One of two posts that carry a dispensing robot's bridge; this one stands on the right of the base. 300 a year.

x is outward from the base's side face, y back from the front panel's foremost edge, z up from the bench.
- Base: M8 threads at y 535 and 594, z 52 and 96; 6 mm dowels at z 109, y 531 and 598; cable hole 25 at y 565, z 74.
- Bridge beam, butting at x 0, centred at z 470: M6 threads at y 541 and 566, z 424 and 516; 4 mm dowels at y 538, z 432 and 508.
- Cable duct: M5 at y 600, z 424 and 516.
- The rails overrun the beam by 5 in front of y 533, within z 470 ±48. The end stop's rubber buffer reaches as far, at y 503 to 513 and z 493 to 503, and in a hit the guide blocks pass the beam's end by up to 2.5.
- Front cover: M4 at x 21, z 454, 470 and 486. A sensor lead enters behind it, at x 15, z 445, and goes down to the base.
- Top cap: M3 at x 16, y 517 and 612.
- Side push at z 470: 63 N in work, 530 N for a moment at an end-stop hit.
- Room: x up to 50, z up to 600.

The post has to be stiff, carry a cable inside and bolt up from its outer side. A hollow 6063-T6 extrusion, 32 x 105 mm and 509 mm long, does all three.

The wall against the base and beam is 8 mm, the outer one 5 mm and the front and rear ones 10 mm. Screw heads pass through access holes in the outer wall and bear on the inside of the 8 mm wall, so nothing projects. One hole and one slot at each dowel pair locate the post without fighting the hole spacing.

A pocket 6.5 mm deep in the inner wall takes the 5 mm of rail overrun. The 10 mm front wall gives the cover's M4 screws their thread and has a 10 mm hole for the sensor lead.

As a plain cantilever from the upper bolts, the post would move 63 x 374³/(3 x 69,000 x 231,000), or about 0.07 mm. The beam's clamped end reduces that, and an end-stop hit gives only about 19 MPa at the upper bolts, where the holes leave 182,600 mm⁴ of the section: 530 x 374 x 17.8/182,600. The inner wall's holes and pocket are cut in one set-up, so base and beam positions agree.

CAD program (CadQuery, mm):

```python
"""Right column."""

import cadquery as cq

BASE_HALF = 295
FOOT_H = 15
HARNESS_Y, HARNESS_Z, HARNESS_D, LEAD_HOLE = 565, 74, 25, 10  # a sensor's JST GH plug, 6.5 across, passes the lead grommets
COLUMN_W = 32
COLUMN_Y = 512
COLUMN_D = 105
COLUMN_TOP = 524
COLUMN_REAR = COLUMN_Y + COLUMN_D
COLUMN_IN, COLUMN_OUT, COLUMN_END = 8, 5, 10  # walls
COLUMN_BOLTS = [(y, z) for y in (535, 594) for z in (52, 96)]
COLUMN_DOWELS, BEAM_DOWELS, COLUMN_POCKET = [(531, 109), (598, 109)], [(-38, -5), (38, -5)], 6.5
CAP_SCREWS = (-47.5, 47.5)
BEAM_Z = 470
X_SEAT = 533
AXIS_PORTS = [(s * 46, z) for s in (-1, 1) for z in (-8, -33)]
COVER_TOP = 33
X_SENSOR = (-21, 27.6)
X_COVER_SCREW = (316, 16)
END_CAP_X = 300
DUCT_PORTS = [(-46, -67), (46, -67)]
EDGE_BREAK = 0.3  # the chamfer on the access holes in the outer wall
CLEARANCE = {3: 3.4, 4: 4.5, 5: 5.5, 6: 6.6, 8: 9}
COUNTERBORE = {3: 6, 4: 8, 5: 9.5, 6: 11, 8: 14}

X_LEAD = (END_CAP_X + 10, BEAM_Z + X_SENSOR[0] - 4)  # the X sensor's lead enters the column


def on_beam(ports):
    return [(X_SEAT - z, BEAM_Z + y) for y, z in ports]


def inner_holes(points, d):
    """Holes through the inner wall, at (y, z)."""
    return cq.Workplane("YZ").pushPoints(points).circle(d / 2).extrude(COLUMN_IN)


def dowel_seats(points, d, angle):
    """Slips over two pins: a reamed hole locates the piece, and a slot in line with it clocks it."""
    first, second = points
    slot = cq.Workplane("YZ").pushPoints([second]).slot2D(2 + d + 0.02, d + 0.02, angle).extrude(COLUMN_IN)
    return inner_holes([first], d + 0.02).union(slot)


# x = 0 is the face toward the base
height = COLUMN_TOP - FOOT_H
middle_y = COLUMN_Y + COLUMN_D / 2
column = (
    cq.Workplane("XY", origin=(COLUMN_W / 2, middle_y, FOOT_H))
    .rect(COLUMN_W, COLUMN_D)
    .extrude(height)
    .edges("|Z")
    .fillet(2)
)
bore = (
    cq.Workplane("XY", origin=((COLUMN_IN + COLUMN_W - COLUMN_OUT) / 2, middle_y, FOOT_H))
    .rect(COLUMN_W - COLUMN_IN - COLUMN_OUT, COLUMN_D - 2 * COLUMN_END)
    .extrude(height)
    .edges("|Z")
    .fillet(1)
)
column = column.cut(bore)
for x in (0, COLUMN_W):
    for y in (COLUMN_Y + 13, COLUMN_REAR - 13):
        groove = (
            cq.Workplane("XY", origin=(x, y, FOOT_H))
            .polyline([(-1, 0), (0, -2), (1, 0), (0, 2)])
            .close()
            .extrude(height)
        )
        column = column.cut(groove)

# heads bear on the inner wall
outer_face = cq.Workplane("YZ", origin=(COLUMN_W, 0, 0))
for m, bolts in ((8, COLUMN_BOLTS), (6, on_beam(AXIS_PORTS)), (5, on_beam(DUCT_PORTS))):
    column = (
        column.copyWorkplane(outer_face)
        .pushPoints(bolts)
        .cskHole(COUNTERBORE[m], COUNTERBORE[m] + 2 * EDGE_BREAK, 90, depth=COLUMN_OUT)
        .cut(inner_holes(bolts, CLEARANCE[m]))
    )
column = column.cut(dowel_seats(COLUMN_DOWELS, 6, 0))
column = column.cut(dowel_seats(on_beam(BEAM_DOWELS), 4, 90))

# room behind the front cover for rails and buffer, and for the guide blocks in an overrun; the deeper middle clears an idler on the left post only
seat = cq.Workplane("YZ", origin=(0, X_SEAT, BEAM_Z))
blocks = seat.center(-8, 0).rect(18, 96).extrude(COLUMN_POCKET).edges("|X").fillet(3.2)
idler = seat.center(-1.75, 0).rect(12.5, 26).extrude(COLUMN_POCKET).edges("|X and >Y").fillet(3.2)
front = seat.center(-(COVER_TOP + 8) / 2, 0).rect(COVER_TOP - 8, 72).extrude(COLUMN_POCKET)
column = column.cut(blocks.union(idler).union(front))

column = column.cut(inner_holes([(HARNESS_Y, HARNESS_Z)], HARNESS_D))

front_face = cq.Workplane("XZ", origin=(0, COLUMN_Y, 0))
cover_screws = (
    front_face
    .pushPoints([(X_COVER_SCREW[0] - BASE_HALF, BEAM_Z + k * X_COVER_SCREW[1]) for k in (-1, 0, 1)])
    .circle(4 / 2)
    .extrude(-COLUMN_END)
)
column = column.cut(cover_screws)

# blind M3 threads, with the tapping drill's run-out and cone below
for y in CAP_SCREWS:
    cap_screw = (
        cq.Workplane("XZ", origin=(COLUMN_W / 2, middle_y + y, COLUMN_TOP))
        .polyline([(0, 0), (1.5, 0), (1.5, -8), (1.25, -8), (1.25, -9.5), (0, -10.25)])
        .close()
        .revolve(360, (0, 0, 0), (0, 1, 0))
    )
    column = column.cut(cap_screw)

# the X sensor's lead
lead = (
    cq.Workplane("XZ", origin=(0, COLUMN_Y, 0))
    .pushPoints([(X_LEAD[0] - BASE_HALF, X_LEAD[1])])
    .circle(LEAD_HOLE / 2)
    .extrude(-COLUMN_END)
)
result = column.cut(lead)
```
